The lift-height encoder on a forklift mast has to stand clear above a cross tie. Design the post that carries it.

Start from the tie's flat top, at the post's axis. The encoder's mounting plate, 134 × 64 mm, has its underside 557 mm above that, centred on the axis. Encoder and plate weigh about 3.5 kg, and the measuring wire pulls lightly upward from the encoder's top.

A hose bundle and a lift cylinder are close by: stay within 65 mm of the axis across the truck and 40 mm along it. The encoder's reading shifts if the post moves, so it should give less than 1 mm when a fitter holds on to the top with 500 N. Indoors, 300 a year.

Stiffness decides this part more than strength, and a closed tube gives it cheaply. I saw it from S235 box tube, 80 × 50 mm with a 3 mm wall, to 557 mm long.

The weak direction is across the 50 mm side, with a second moment of about 294,000 mm⁴. There 500 N at the top bends the post 0.47 mm and stresses it to 24 MPa at the foot. That is under half the movement allowed.

The 80 mm side lies across the truck, along the mounting plate's long side. The tube stays inside the space on both axes. Both ends are cut square, so it stands on the tie and carries the plate without further machining, and there is a full rim to weld at each end. Paint is the only other step.

The part in build123d (millimetres):

```python
"""Encoder post."""

import math
from functools import cache
from build123d import *

TUBE_WALL = 3
TIE_T = 20
TIE_Z = (1130, 3440, 3585)
ENCODER_Z = 1715
ENCODER_POST = (80, 50)
Z = Vector(0, 0, 1)


def outline(corners, inset=0):
    """A face from corners (x, y) or (x, y, radius), counter-clockwise, drawn in by inset."""
    points, ends = [Vector(c[0], c[1]) for c in corners], []
    for k, corner in enumerate(corners):
        a, b = (points[k] - points[k - 1]).normalized(), (points[(k + 1) % len(points)] - points[k]).normalized()
        turn = math.atan2(a.cross(b).Z, a.dot(b))
        middle = (Z.cross(a) + Z.cross(b)).normalized()
        point = points[k] + middle * (inset / math.cos(turn / 2))
        r = corner[2] - inset * math.copysign(1, turn) if len(corner) > 2 else 0
        back = r * abs(math.tan(turn / 2))
        ends.append((point - a * back, point + middle * math.copysign(r / math.cos(turn / 2) - r, turn), point + b * back, r))
    edges = []
    for k, (start, middle, end, r) in enumerate(ends):
        edges += [Edge.make_line(ends[k - 1][2], start)] + ([Edge.make_three_point_arc(start, middle, end)] if r else [])
    return Face(Wire(edges))


def oblong(x0, x1, y0, y1, r=0, inset=0):
    return outline([(x, y, r) if r else (x, y) for x, y in ((x0, y0), (x1, y0), (x1, y1), (x0, y1))], inset)


def box_tube(w, h, t):
    r = 2 * t
    return oblong(-w / 2, w / 2, -h / 2, h / 2, r) - oblong(-w / 2, w / 2, -h / 2, h / 2, r, t)


@cache
def make_encoder_post():
    with BuildPart() as p:
        extrude(box_tube(*ENCODER_POST, TUBE_WALL), ENCODER_Z - 8 - TIE_Z[0] - TIE_T)
    return p.part


result = make_encoder_post()
```
